A curtain robot's drive wheel turns round its own gear motor. This piece carries the rubber tyre and takes the motor's torque. Positions are along the axis from the tyre's middle, plus to the front.

- Tyre: silicone, 34 outside, 18 wide; its bore will follow this piece. It must neither creep nor walk off.
- Rear bearing 20 × 27 × 4, from −10 to −6; its outer ring turns.
- Front bearing 6 × 13 × 5, from 10.8 to 15.8; its inner ring turns.
- Motor: gearbox 16 across, front face at 7.7, with a boss to 8.4. Shaft 3 mm, 2.5 over its flat, flat from 8.9 to 15.7.
- The case opening spans ±11.
- Torque up to 0.25 N m; 35 N radially on the tyre.
- Room air, at times damp. 50,000 a year.

Both turning rings need a press fit that lasts in damp air. A nylon seat would swell and let go of the rear ring, so the hub is glass-filled PBT, moulded as a cup open to the rear.

The rear seat has twelve crush ribs, 0.09 mm tight on the diameter; they take up the draft and the moulding's scatter. The front ring sits on a 6.04 mm stub. Each ring stops at a shoulder.

The barrel is 30 mm across. Four keys, 0.6 high, stop the tyre from creeping; a 32 mm flange and a 31.2 mm lip keep it on, and the lip is low enough to stretch the tyre over. Two slides form this bed.

The shaft's flat is the hardest-loaded spot: 250 N mm on a lever of 0.75 mm is about 335 N, a mean of some 45 MPa on half the flat. That is another reason for the glass.

The part in CadQuery (millimetres):

```python
"""Hub. A cup round the motor, driven by the shaft's flat and carried by a bearing at each end. Flange and lip keep the tyre on."""

import math
import cadquery as cq

DRAFT = 0.6
SEAT_GAP = 0.1  # at its shoulder the rear seat is 1.5 times this wider than the ring, on the diameter; the crush ribs bridge the gap
TYRE_W = 18
HUB_D = 30
HUB_BACK, HUB_WEB, HUB_FLANGE_D, HUB_LIP_D, HUB_BORE = -10, (8.8, 10.4), 32, 31.2, 25.6
KEYS = 4
KEY_W = 1.6
KEY_H = 0.6
BIG_BEARING, SMALL_BEARING = (20, 27, 4), (6, 13, 5)  # 6704 and 686: bore, outside, width
SMALL_BEARING_Z = 10.8
SEAT_PRESS, STUB_PRESS = 0.09, 0.04  # interference of the two rings that turn with the hub
CRUSH_RIBS, CRUSH_W = 12, 1.2  # straight lands in the drafted seat
SHAFT_D = 3
SHAFT_FLAT = 2.5


def turned(*corners):
    """An outline of (radius, z), revolved about z."""
    return cq.Workplane("XZ").polyline(corners).close().revolve(360, (0, 0), (0, 1))


def lean(length, draft=DRAFT):
    return length * math.tan(math.radians(draft))


def hub_barrel():
    """The barrel and its keys, on which the tyre sits."""
    keys = (
        cq.Workplane("XY")
        .polarArray(HUB_D / 2 + (KEY_H - 1) / 2, 0, 360, KEYS)
        .rect(KEY_H + 1, KEY_W)
        .extrude(TYRE_W / 2, both=True)
    )
    return cq.Workplane("XY").circle(HUB_D / 2).extrude(TYRE_W / 2, both=True).union(keys)


def shaft_section(plane, grow=0.0):
    radius, flat = (SHAFT_D + grow) / 2, SHAFT_FLAT - SHAFT_D / 2 + grow / 2
    half = math.sqrt(radius**2 - flat**2)
    return plane.moveTo(-half, flat).threePointArc((0, -radius), (half, flat)).close()


stub, end = (SMALL_BEARING[0] + STUB_PRESS) / 2, SMALL_BEARING_Z + SMALL_BEARING[2]
mouth, seat = (BIG_BEARING[1] + 1.5 * SEAT_GAP) / 2 + lean(BIG_BEARING[2]), HUB_BACK + BIG_BEARING[2]
land, outer = (BIG_BEARING[1] - SEAT_PRESS) / 2, mouth + 0.2

rib_root = CRUSH_W / 2 + lean(BIG_BEARING[2])
rib = turned((outer, HUB_BACK + 0.3), (land, HUB_BACK + 1), (land, seat), (outer, seat)).intersect(
    cq.Workplane("YZ")
    .polyline([(-CRUSH_W / 2, HUB_BACK), (CRUSH_W / 2, HUB_BACK), (rib_root, seat), (-rib_root, seat)])
    .close()
    .extrude(HUB_D)
)

lip = (
    cq.Workplane("XY", origin=(0, 0, HUB_BACK))
    .circle(HUB_LIP_D / 2)
    .extrude(-TYRE_W / 2 - HUB_BACK)
    .faces("<Z").edges().fillet(0.4)
)
flange = (
    cq.Workplane("XY", origin=(0, 0, TYRE_W / 2))
    .circle(HUB_FLANGE_D / 2)
    .extrude(HUB_WEB[1] - TYRE_W / 2)
    .faces(">Z").edges().fillet(0.4)
)
journal = turned(
    (0, TYRE_W / 2), (stub + 0.8, TYRE_W / 2), (stub + 0.8, SMALL_BEARING_Z),
    (stub, SMALL_BEARING_Z), (stub, end - 0.4), (stub - 0.3, end), (0, end),
)
cavity = turned(
    (0, HUB_BACK), (mouth + 0.3, HUB_BACK), (mouth, HUB_BACK + 0.3), (mouth - lean(BIG_BEARING[2] - 0.3), seat),
    (HUB_BORE / 2, seat), (HUB_BORE / 2 - lean(15), HUB_WEB[0]), (0, HUB_WEB[0]),
).faces(">Z").edges().fillet(0.8)

hub = hub_barrel().union(lip).union(flange.union(journal)).cut(cavity)
for i in range(CRUSH_RIBS):
    hub = hub.union(rib.rotate((0, 0, 0), (0, 0, 1), i * 360 / CRUSH_RIBS))

# 3 mm shaft with a flat
hub = hub.cut(shaft_section(cq.Workplane("XY", origin=(0, 0, HUB_WEB[0])), 0.06).extrude(end - HUB_WEB[0]))
lead_in = SHAFT_D / 2 - 0.1
hub = hub.cut(turned((0, HUB_WEB[0]), (lead_in + 0.4, HUB_WEB[0]), (lead_in, HUB_WEB[0] + 0.4), (0, HUB_WEB[0] + 0.4)))

result = hub
```
